A plate post on a weight rack is a steel tube with a 21 mm bore. Its inner end butts on a flat wall, and an M10 x 30 bolt comes through that wall to pull it tight. Design the piece inside the tube's end that the bolt screws into.

From the seating face outward, the bolt passes a wall 2 or 3 mm thick and a 1.5 mm washer. Nothing may stand proud of the tube's end, or the post will rock on its seat. Your piece is welded into the tube at that end. The bore beyond it is empty.

At 12 N·m the bolt pulls with about 6 kN, and owners will sometimes overtighten it. The post is painted after welding. 80,000 a year.

The bolt pulls the insert toward the wall, so thread and weld carry everything. I make it a plain round slug, 20.7 mm across to drop into the 21 mm bore, and 14 mm long. That gives 1.4 diameters of M10 thread, a margin for heavy hands. The thread runs right through, because the bolt reaches about 26 mm past the seating face.

Its outer edges have 2 mm chamfers. At the tube's end the chamfer forms a groove in which the weld lies below the seating face, so the post still sits flat. With the same chamfer on both ends, the slug can go in either way round.

At this number it is cold headed and pierced like a nut, from C10C, a low-carbon steel that both heads and welds well. The thread is tapped after welding, so heat and spatter can't spoil it. A plug keeps the paint out of it, or the bolt would bind.

The part in CadQuery (millimetres):

```python
"""Post insert."""

import cadquery as cq

BOLT_D = 10
INSERT_D, INSERT_L, INSERT_CHAMFER = 20.7, 14, 2

result = (
    cq.Workplane("XY")
    .circle(INSERT_D / 2)
    .extrude(INSERT_L)
    .edges("%CIRCLE")
    .chamfer(INSERT_CHAMFER)  # the weld lies in this groove, below the face that seats
    .faces(">Z")
    .workplane()
    .hole(BOLT_D)
)
```
